Four thin motor leads and an earth wire run through a robot's forearm and twist with it by half a turn each way. Where they enter the wrist fork they must be gripped, so the twist stays in the forearm. A slit rubber grommet does the gripping. It snaps into a 22 mm hole in 2 mm sheet.

We need the piece that holds the grommet on the forearm's axis. The fork offers two M4 threads on flat lugs, 29 mm to either side of the axis. The piece sits inside a bore of 74 mm and mustn't touch it. Load is only the pull and twist of the leads. It is hidden and indoors. 1,000 a year.

The grommet sets the sheet at 2 mm and the hole at 22 mm, so a flat laser-cut blank is enough. It is DC01, deburred so that no edge cuts the rubber or a lead, and zinc plated because nobody will see or repaint it.

The outline is a long lozenge, 69 x 32 mm. Round the hole it leaves 5 mm of sheet. Toward the screws it narrows to 12 mm, enough for the 7 mm head of an M4 screw, with 5.5 mm from hole centre to end. The furthest corner is 35 mm from the axis, 2 mm inside the bore. The 4.5 mm screw holes lie on both sides of the hole, so the twist of the leads can't turn the plate.

The part in build123d (millimetres):

```python
"""Lead plate."""

from typing import NamedTuple
from build123d import *

LEAD_IN = 0.5
PITCH = {3: 0.5, 4: 0.7, 5: 0.8, 6: 1, 8: 1.25, 10: 1.5, 12: 1.75, 16: 2, 20: 1.5}  # M20 is a fine thread
CLEARANCE = {3: 3.4, 4: 4.5, 5: 5.5, 6: 6.6, 8: 9, 10: 11, 12: 13.5, 16: 18}
COUNTERBORE = {3: 6.5, 4: 8, 5: 10, 6: 11, 8: 15, 10: 18, 12: 20, 16: 34}
WASHER = {5: (10, 0.6), 10: (20, 2)}  # outside and thickness: DIN 6798 A for M5, ISO 7089 for M10


class Seat(NamedTuple):
    """A round machined face or recess: its floor (z toward the tool), its diameter, how far the cut reaches up, and the height and size of its chamfered mouth."""
    floor: Plane
    d: float
    high: float
    mouth: float = 0
    lead: float = LEAD_IN


class Screws(NamedTuple):
    """A set of socket screws: the joint face (z toward the heads), their places on it, the length that they grip, the depth of their counterbores, and the thickness of their washers."""
    face: Plane
    at: list
    d: int
    length: int
    grip: float
    sunk: float = 0
    washer: float = 0

    @property
    def thread(self):
        return self.length - self.grip - self.washer + 2 * PITCH[self.d]

    @property
    def drilled(self):
        return self.thread + 2 * PITCH[self.d]

    @property
    def counterbore(self):
        return WASHER[self.d][0] + 1 if self.washer else COUNTERBORE[self.d]


def station(x, y=0, z=0):
    """The plane square to X; its own x lies along Y."""
    return Plane((x, y, z), (0, 1, 0), (1, 0, 0))


FIT = 0.04  # play on the diameter of a pilot
HARNESS_T = 2
HARNESS_HOLE = 22
NECK_X = (635, 648)
SPIGOT = (86, 4)
SPIGOT_SEAT = Seat(-station(NECK_X[1] + SPIGOT[1] + 1), SPIGOT[0] + FIT, 6, SPIGOT[1] + 1)
LEAD_PLATE_SCREWS = Screws(SPIGOT_SEAT.floor, [(-29, 0), (29, 0)], 4, 10, HARNESS_T)


def outline(points, radius=0):
    """A polygon with rounded corners, as a face that looks along +Z; a point may bring its own radius."""
    face = Face(Wire.make_polygon([(*p[:2], 0) for p in points]))
    if radius:
        face = face.fillet_2d(radius, face.vertices())
    for x, y, r in (p for p in points if len(p) > 2):
        face = face.fillet_2d(r, [face.vertices().sort_by_distance((x, y, 0))[0]])
    return face if face.normal_at().Z > 0 else -face


def flat_holes(*sets):
    """The clearance holes of these screws in a sheet's sketch."""
    for s in sets:
        with Locations(s.at):
            Circle(CLEARANCE[s.d] / 2, mode=Mode.SUBTRACT)


end, hub = LEAD_PLATE_SCREWS.at[1][0] + 5.5, HARNESS_HOLE / 2 + 5
with BuildPart() as plate:
    with BuildSketch():
        add(outline([(end, 6), (8, hub), (-8, hub), (-end, 6), (-end, -6), (-8, -hub), (8, -hub), (end, -6)], 3))
        flat_holes(LEAD_PLATE_SCREWS)
        Circle(HARNESS_HOLE / 2, mode=Mode.SUBTRACT)
    extrude(amount=HARNESS_T, dir=(0, 0, 1))

result = plate.part
```
